- Carries one finger of a three-jaw gripper and slides 4 mm outward along +x. Datum, closed: gripper axis and finger face (z = 0).
- Guide in the body: slot 10.7 mm wide, ceiling z 13.3; grooves each side at z 4, 7 and 10, 2.5 mm at the mouth, 15° flanks, 16 mm over their bottoms. It reaches out to x 32.
- Driving hook: T-head 8 mm wide on a 4 mm neck. Its faces slope outward going up, 40° from the axis, at 1.825 and 4.475 mm measured square from the datum point. The neck is 2.55 mm long. It spans z 7.1 to 13, and 4.77 mm lower when open. It pushes with 242 N and pulls with 223 N along the axis.
- Front plate: edge x 10.4, inner face z 2.0.
- Finger: two M3 at x 14.7 and 26.7, 5 mm centring sleeves; up to 70 mm long. Axial pull 500 N.
- Greased, dusty surroundings. 4,500 a year.

Sliding on ribs and ramps at every grip calls for a hard skin on a tough core: 16MnCr5, milled, case-hardened, ground and blackened. Shallow reliefs between the ribs give the grinding wheel its run-out.

Three ribs a side fill the grooves with 0.03 mm of play a face. The nose has lead-ins so the jaw enters its guide, and shallow pockets across the rib tips hold grease.

The slanted T-slot is 8.3 mm wide behind a 4.5 mm neck, which leaves cheeks of 1.07 mm either side at the reliefs. The lips are 2.2 mm thick. Pulling puts 223 / sin 40° = 347 N on them, 174 N each. The cheeks are the weakest section. With the jaw open, the hook bears on about 5.5 mm of lip, and at a 1.8 mm lever each cheek bends to 174 × 1.8 / (5.5 × 1.07² / 6) = 298 MPa, before the ribs outside it help.

A step at z 2.3 lets the nose pass over the front plate with 0.3 mm to spare. The sleeve seats are 2 mm deep and ground after hardening.

The part in build123d (millimetres):

```python
"""Base jaw. It points along +x, and lies as it does when closed."""

import math
from build123d import *

RAMP = 40  # from the centre line
M3 = (3, 0.5, 2.5)
DRILL_POINT = 140
LEAD_IN = 0.3
SLOT_W = 10.7
GROOVE_MOUTH = 2.5
RIB_FLANK = 15
Z_RIB, RIB_PITCH = 4, 3
RIB_HEIGHTS = tuple(Z_RIB + k * RIB_PITCH for k in range(3))
GUIDE_PLAY = 0.03  # on each face, before the anodising of the aluminium body takes 0.015 of it
JAW_W = SLOT_W - 2 * GUIDE_PLAY
RIBS_W, PAD_W, JAW_H = 15.5, 10, 13.1
JAW_END = 30.7
JAW_NOSE, PAD_START, Z_STEP = 5.5, 10.7, 2.3
RIB_LEAD, PAD_EDGE = 0.6, 0.3
NOSE_LEAD, Z_BAND = 1, 11.3  # flanks and guide bands fall away by LEAD_IN over this length
RELIEF_W, RELIEF_DEPTH = 0.8, 0.1  # run-out for the grinding wheel between the ribs
GREASE_AT, GREASE_R, GREASE_DEPTH = 19, 4, 0.4
FINGER_PITCH = 12  # two M3 with 5 H7 seats for centring sleeves
FINGER_HOLES = tuple((PAD_START + JAW_END + way * FINGER_PITCH) / 2 for way in (-1, 1))
SLEEVE_D, SLEEVE_DEPTH, FINGER_THREAD, FINGER_DEPTH = 5, 2, 6, 7
RAMP_PUSH, RAMP_PULL, LIP_T = 4.5, 1.8, 2.2  # the jaw's T-slot
ARM_W, NECK_W, SIDE_ROOM, NECK_ROOM = 8, 4, 0.15, 0.25
UP = (Align.CENTER, Align.CENTER, Align.MIN)
DOWN = (Align.CENTER, Align.CENTER, Align.MAX)
FAR = 50


def tan(angle):
    return math.tan(math.radians(angle))


def polar(r, angle, side=0):
    """The point r out along a direction, and side to the left of it."""
    c, s = math.cos(math.radians(angle)), math.sin(math.radians(angle))
    return r * c - side * s, r * s + side * c


def wall(r, angle, z, side=0):
    """A plane that faces outward, with its y upright."""
    return Plane((*polar(r, angle, side), z), (*polar(0, angle, 1), 0), (*polar(1, angle), 0))


def ramp(depth, angle=0):
    """A plane parallel to the ramps that faces the jaw at that angle, with its x running up the ramp."""
    c, s = math.cos(math.radians(RAMP)), math.sin(math.radians(RAMP))
    normal = Vector(*polar(c, angle), -s)
    return Plane(normal * depth, (*polar(s, angle), c), normal)


def drilled(d, depth):
    """A blind hole with the drill's point, down from z = 0."""
    with BuildPart(mode=Mode.PRIVATE) as hole:
        with BuildSketch(Plane.XZ):
            Polygon((0, 0), (0, -depth - d / 2 / tan(DRILL_POINT / 2)), (d / 2, -depth), (d / 2, 0), align=None)
        revolve(axis=Axis.Z)
    return hole.part


def tapped(thread, length, depth):
    """A blind tapped hole, down from z = 0."""
    with BuildPart(mode=Mode.PRIVATE) as hole:
        add(drilled(thread[2], depth))
        Cylinder(thread[0] / 2, length, align=DOWN)
    return hole.part


def sink(d):
    """A 90 degree countersink, down from z = 0."""
    with BuildPart(mode=Mode.PRIVATE) as cone:
        Cone(0, d / 2, d / 2, align=DOWN)
    return cone.part


def rib_half(y, play=GUIDE_PLAY):
    """Half the thickness of a rib, y from the jaw's middle; without play, of its groove."""
    return GROOVE_MOUTH / 2 - (y - SLOT_W / 2) * tan(RIB_FLANK) - play / math.cos(math.radians(RIB_FLANK))


def rib_points(root, tip, play):
    """One side of the three ribs or grooves, from below."""
    return [(y, z + way * rib_half(y, play)) for z in RIB_HEIGHTS for y, way in ((root, -1), (tip, -1), (tip, 1), (root, 1))]


def both_sides(points):
    return points + [(-y, z) for y, z in reversed(points)]


def flank_planes():
    """At the jaw's nose, a plane square to each flank that faces from its root to its tip."""
    return [Plane((JAW_NOSE, side * JAW_W / 2, z + way * rib_half(JAW_W / 2)), (1, 0, 0), (0, side, -way * tan(RIB_FLANK)))
            for z in RIB_HEIGHTS for side in (1, -1) for way in (1, -1)]


with BuildPart() as jaw:
    with BuildSketch(wall(JAW_NOSE, 0, 0)):
        ribs = rib_points(JAW_W / 2, RIBS_W / 2, GUIDE_PLAY)
        side = [(PAD_W / 2 - PAD_EDGE, 0), (PAD_W / 2, PAD_EDGE), (PAD_W / 2, ribs[0][1]), *ribs, (JAW_W / 2, JAW_H)]
        Polygon(*both_sides(side), align=None)
        with Locations(*[(way * RIBS_W / 2, z + RIB_PITCH / 2) for z in RIB_HEIGHTS[:-1] for way in (1, -1)]):
            Rectangle(RIBS_W - JAW_W + 2 * RELIEF_DEPTH, RELIEF_W, mode=Mode.SUBTRACT)
    extrude(amount=JAW_END - JAW_NOSE)
    chamfer(jaw.faces().sort_by(Axis.Z)[0].edges().sort_by(Axis.X)[-1], PAD_EDGE)

    # Lead-in at the nose, on the twelve flanks and the two guide bands
    with BuildSketch(*flank_planes(), *[Plane.XY.shift_origin((JAW_NOSE, way * JAW_W / 2, 0)).offset(Z_BAND) for way in (1, -1)]):
        Polygon((0, -LEAD_IN), (NOSE_LEAD, 0), (0, LEAD_IN), align=None)
    extrude(amount=RIB_PITCH, mode=Mode.SUBTRACT)

    # Lead-in at both ends of the ribs, and a grease pocket across their tips
    with BuildSketch():
        with Locations(*[(x, way * RIBS_W / 2) for x in (JAW_NOSE, JAW_END) for way in (1, -1)]):
            RegularPolygon(RIB_LEAD, 4)
        with Locations(*[(GREASE_AT, way * (RIBS_W / 2 + GREASE_R - GREASE_DEPTH)) for way in (1, -1)]):
            Circle(GREASE_R)
    extrude(amount=JAW_H, mode=Mode.SUBTRACT)

    # Step that passes over the front plate, and the finger holes
    Box(2 * PAD_START, RIBS_W, Z_STEP, align=UP, mode=Mode.SUBTRACT)
    with Locations(*[Location((x, 0, 0), (180, 0, 0)) for x in FINGER_HOLES]):
        add(tapped(M3, FINGER_THREAD, FINGER_DEPTH), mode=Mode.SUBTRACT)
        Cylinder(SLEEVE_D / 2, SLEEVE_DEPTH, align=DOWN, mode=Mode.SUBTRACT)
        add(sink(SLEEVE_D + 2 * LEAD_IN), mode=Mode.SUBTRACT)

    # Slanted T-slot between two cheeks
    slot, neck = ARM_W + 2 * SIDE_ROOM, NECK_W + 2 * NECK_ROOM
    for depth, width, length in ((RAMP_PUSH, slot, RAMP_PUSH - RAMP_PULL), (RAMP_PULL, neck, FAR), (RAMP_PULL - LIP_T, slot, FAR)):
        with BuildSketch(ramp(depth)):
            Rectangle(2 * FAR, width)
        extrude(amount=-length, mode=Mode.SUBTRACT)

result = jaw.part
```
